This part keeps a 10 mm wide timing belt from running off the open end of a small pulley in a painting robot's forearm. The pulley is aluminium, 37 mm across its tooth tips and 34.6 mm across its groove floors, and ends in a plain seat 32.07 mm in diameter and 1.5 mm long; the belt's back stands 1 mm above the tips. The only load is the belt's light sideways drift, no torque passes through, the part must not stand out beyond the seat's end, and 480 are needed a year.

The pulley's grooves are milled from its end, so a rim there cannot be in one piece with it. A separate ring closes the track after the teeth are cut.

Its outside is 42 mm. That stands 2.5 mm above the tooth tips and 1.5 mm above the belt's back, enough to turn back a drifting belt. The thickness is 1.5 mm, the length of the seat, so the ring ends flush.

The bore is 32 mm on a 32.07 mm seat. This press fit holds the ring without screws, for which there is no room. Even if only the ring stretched, its hoop stress would be about 0.07 / 32 × 69,000 = 150 MPa, well within 6061-T6. The same metal as the pulley also keeps the fit unchanged with temperature.

The ring is laser cut, but a laser edge is too rough for this fit, so the bore is finished by boring.

CAD program (CadQuery, mm):

```python
"""Jack flange."""

import cadquery as cq

JACK_FLANGE = (32, 42, 1.5)

inside, outside, thickness = JACK_FLANGE

result = cq.Workplane("XY").circle(outside / 2).circle(inside / 2).extrude(thickness)
```
